- Holds the stepper motor whose lead screw drives the plate table of a laboratory dispenser.
- Datum: the screw's axis at the motor's face. The screw runs forward from there.
- Motor: NEMA 17, 42 mm square, pilot 22 mm across and 2 mm high, M3 threads on a 31 mm square.
- Base plate: flat, 25 mm below the axis. Two M4 screws come up through it, 4 mm ahead of the motor's face and 23 mm to each side, and reach 7 mm above it.
- The motor's face must stand square to the base plate.
- Thrust along the screw, either way: up to 200 N when the table stalls.
- A 4 mm stop pin, 26 mm to one side of the axis, begins 9.3 mm ahead of the motor's face.
- Dry, under a hood, 10 to 40 °C.
- Quantity: 1,000 a year.

A stalled table pushes with 200 N, 25 mm above the foot, so the bracket has to resist 5,000 N mm of tilting. It does so as a single upright plate of 6061, 56 mm wide and 46 mm high, milled square to its foot and anodised. A bent angle would leave that squareness to the brake.

The plate is 8 mm thick, which fits before the stop pin with 1.3 mm to spare. Its foot then gives the screws a 4 mm lever: 5,000 / 4 = 1,250 N, or 625 N for each M4. Bending at the foot is only about 8.5 MPa. A thinner plate would shorten the lever and leave less than the present 2 mm of metal beside each thread.

The foot's threads lie 23 mm out, clear of the motor's screw holes by 3.8 mm. A 22.2 mm bore centres the motor by its pilot, and the four 3.4 mm holes only clamp it.

CAD program (FreeCAD, mm):

```python
"""Motor bracket. A plate milled square to its foot, about the middle of the table motor's face."""

import FreeCAD as App
import Part
from FreeCAD import Vector

X = Vector(1, 0, 0)
Z = Vector(0, 0, 1)
FRAME_Z = 41
X_SCREW = (-65, 78, 66)
BRACKET_T, BRACKET_SCREWS = 8, [(4, -23), (4, 23)]


def square(pitch):
    return [(a * pitch / 2, b * pitch / 2) for a in (-1, 1) for b in (-1, 1)]


def drill(part, points, along, *steps):
    """Holes at the points, in steps of (diameter, depth)."""
    return part.cut([Part.makeCylinder(d / 2, depth, Vector(*p), along)
                     for d, depth in steps for p in points])


t, low = BRACKET_T, FRAME_Z - X_SCREW[2]
bracket = Part.makeBox(t, 56, 21 - low, Vector(0, -28, low))
top_corners = [e for e in bracket.Edges
               if e.CenterOfMass.z > 20.9 and e.BoundBox.XLength > t / 2]
bracket = bracket.makeFillet(4, top_corners)
bracket = drill(bracket, [(0, 0, 0)], X, (22.2, t))
bracket = drill(bracket, [(0, y, z) for y, z in square(31)], X, (3.4, t))
bracket = drill(bracket, [(x, y, low) for x, y in BRACKET_SCREWS], Z, (4, 12))

result = bracket
Part.show(result)
```
